This piece comes down on a portion of sushi rice in an oval pocket and gives the ball its rounded top. Datum: the middle of the pocket at the table's top face, x along the pocket's length.

- Below a lead-in 0.8 deep the pocket is 55.8 × 23.8, and it narrows slightly downwards. Its floor is 20 below the table, with a ridge 1.5 high along its middle.
- The piece hangs from a flat steel arm whose underside is 40 above the table when raised and 14 when down.
- Over the piece's end at negative x stands a fixed plate, its lower edge 30.7 above the table.
- Two M4 screws come through the arm at x 7.5 and 19.5, and reach 6 mm below it.
- Raised, it must clear the table by at least 18, because the largest portions arrive standing that high.
- It presses with 31 N at the foot of the stroke and up to 52 N on a tall portion.
- Portions weigh 16 to 22 g. Rice must not stick.
- It is washed by hand every day.
- One a machine, 1,000 a year.

Rice releases well from HDPE, and the load is small, so the piece is moulded in it. Threads cut in soft HDPE would creep loose, so two M4 threaded inserts are moulded in.

The outside is 53.2 × 21.2 mm. That leaves about 1.3 mm all round in the pocket, so it does not touch the wall if the table stops slightly off. The whole piece is 21 mm high: its rim hangs 19 mm over the table when raised, and dips 7 mm into the pocket when down.

The underside is a hollow, 8.5 mm deep, which closes in towards its top in three sloping bands, up to a flat roof of 41.4 × 9.4 mm. Between it and the pocket's floor the ball is 21.5 mm high, and 20 mm over the ridge. The rim is 1.2 mm wide, and the crown is 2.5 mm thick.

Two round bosses of 10 mm rise from the crown to the arm, off to one side, where the screws are. The rest of the crown must stay low: raised, its top is 30 mm above the table and passes 0.7 mm under the fixed plate. The hollow opens downwards and everything above tapers upwards, so a two-part mould with its parting at the rim is enough. Under each insert is a hole, 3.2 mm wide at the insert and 3 mm at its foot. The pin that forms it is drawn out through the M4 thread, which may be as narrow as 3.24 mm inside; a pin of 4 mm would be caught behind it.

CAD program (CadQuery, mm):

```python
"""Upper mould.

z = 0 is the lower edge of its rim, 19 above the table's top when raised; x and y are as in the brief.
CRANK_Z, SLIDER_Z, ARM_Z and PRESS_FOOT are heights over the counter, where the table's top is at 121.
The arm hangs under a slider, which a crank lifts by a roller; ROLLER_PLATE is the arm's thickness.
"""

import cadquery as cq

MOULD = (54.6, 22.6, 7.5)  # length, width, end radius
RAM_PLAY = 0.7  # by which the upper mould is smaller all round than MOULD; the pocket is larger than MOULD, so the gap there is 1.3
CRANK_Z = 153
THROW = 13
CRANK_ROLLER, ROLLER_TRACK = (13, 5), (-1.5, 3.5)  # ball bearing 686 on the press crank's pin; front and depth of its track under the slider
ROLLER_PLATE = 7.94
PRESS_FOOT = 140
PRESS_PINS = (7.5, 19.5)
SLIDER_Z = (CRANK_Z + THROW + CRANK_ROLLER[0] / 2 - ROLLER_TRACK[1], 185)
ARM_Z = SLIDER_Z[0] - ROLLER_PLATE


def level(z):
    return cq.Workplane("XY", origin=(0, 0, z))


def oval(plane, grow=0):
    """A rice ball's plan: four arcs."""
    a, b, r = MOULD[0] / 2 + grow, MOULD[1] / 2 + grow, MOULD[2] + grow
    flank = ((a - r) ** 2 + b * b - r * r) / (2 * (b - r))
    x, y = (a - r) * flank / (flank - r), (flank - b) * r / (flank - r)
    return (
        plane.moveTo(x, -y)
        .threePointArc((a, 0), (x, y))
        .threePointArc((0, b), (-x, y))
        .threePointArc((-a, 0), (-x, -y))
        .threePointArc((0, -b), (x, -y))
        .wire()
        .val()
    )


def taper(*sections):
    """A drafted body through (height, inset) sections."""
    wires = [oval(level(z), -RAM_PLAY - inset) for z, inset in sections]
    return cq.Workplane(obj=cq.Solid.makeLoft(wires, True))


def cones(plane, points, d0, d1, length):
    cone = cq.Solid.makeCone(d0 / 2, d1 / 2, length)
    return plane.pushPoints(points).eachpoint(lambda loc: cone.moved(loc), useLocalCoordinates=True)


def upper_mould_hollow():
    return taper((0, 1.2), (4.6, 2.2), (7.3, 3.8), (8.5, 5.9))


seat, bosses = ARM_Z - PRESS_FOOT, [(x, 0) for x in PRESS_PINS]
mould = (
    taper((0, 0), (6, 0.12), (9.4, 1.3), (11, 3.9))
    .union(cones(level(9), bosses, 10.2, 9.9, seat - 9))
    .cut(upper_mould_hollow())
    .cut(level(seat).pushPoints(bosses).circle(5 / 2).extrude(-6))  # for the moulded-in inserts
    .cut(cones(level(11.5), bosses, 3, 3.2, seat - 17.5))  # their pins are drawn out through the inserts' threads
)

result = mould
```
